Liquid enters a plate washer's head through a long, narrow chamber in its end face. A flat lid closes the chamber, and this seal lies between them. All sizes are about the middle of the chamber's mouth, 110 x 4.8.

- Groove: 2 wide and 1.2 deep, with round ends, 114 x 8.8 along its centreline.
- Pockets of the same width and depth run outward from each end to x = ±59.6, and one crosses the middle, 10.4 long.
- The lid is pulled down until it touches the face all round.
- Pressure 1 bar; buffers with salt and detergent.
- Users take the lid off often. The seal must then stay in its groove, even face down, but come out by hand for cleaning.
- 600 are needed each year.

Silicone stands the buffers and stays soft, and moulding gives ring, grips and beads in one shot.

The cord is 1.5 thick, so the lid squeezes it by 0.3, or 20 %. Its section is a square with corners of 0.6, about 1.9 mm² in a groove of 2.4 mm², so the rubber has room to spread and the lid can touch down.

Cord of 1.5 would fall out of a groove of 2. Eight beads, 2.2 across and 0.6 high, sit on the long sides and grip the groove's walls by 0.2 in all.

At each end an ear reaches out to x = ±59, for pulling the seal out. A bridge ties the long sides together at the middle, so the ring keeps its shape in the hand. Ears and bridge are 1.1 thick, less than the groove's depth, so they add nothing to the clamping force.

CAD program (CadQuery, mm):

```python
"""Dispensing seal."""

import cadquery as cq

FILL_SLOT = (6.6, 4.8)
SLOT_L = 110
CORD = 1.5
GROOVE_W = 2
SEAL_OFF = 2
SEAL_EAR = 1.6
SEAL_NUB, NUB_PITCH = (GROOVE_W + 0.2, 0.6), 30     # diameter and height of the beads that hold a seal in its groove

length = SLOT_L + 2 * SEAL_OFF
wide = FILL_SLOT[1] + 2 * SEAL_OFF

ring = (
    cq.Workplane("XY", origin=(0, 0, -CORD / 2))
    .slot2D(length + CORD, wide + CORD)
    .slot2D(length - CORD, wide - CORD)
    .extrude(CORD)
    .faces("<Z or >Z")
    .edges()
    .fillet(CORD / 2 - 0.15)
)

ear = (
    cq.Workplane("YZ", origin=(length / 2, 0, 0))
    .circle(CORD / 2 - 0.2)
    .extrude(SEAL_EAR + 0.4)
)

nubs = (
    cq.Workplane("XY")
    .rarray(NUB_PITCH, wide, 4, 2)
    .cylinder(SEAL_NUB[1], SEAL_NUB[0] / 2)
)

bar = (
    cq.Workplane("XZ", origin=(0, wide / 2, 0))
    .circle(CORD / 2 - 0.2)
    .extrude(wide)
)

result = ring.union(ear).union(ear.mirror("YZ")).union(nubs).union(bar)
```
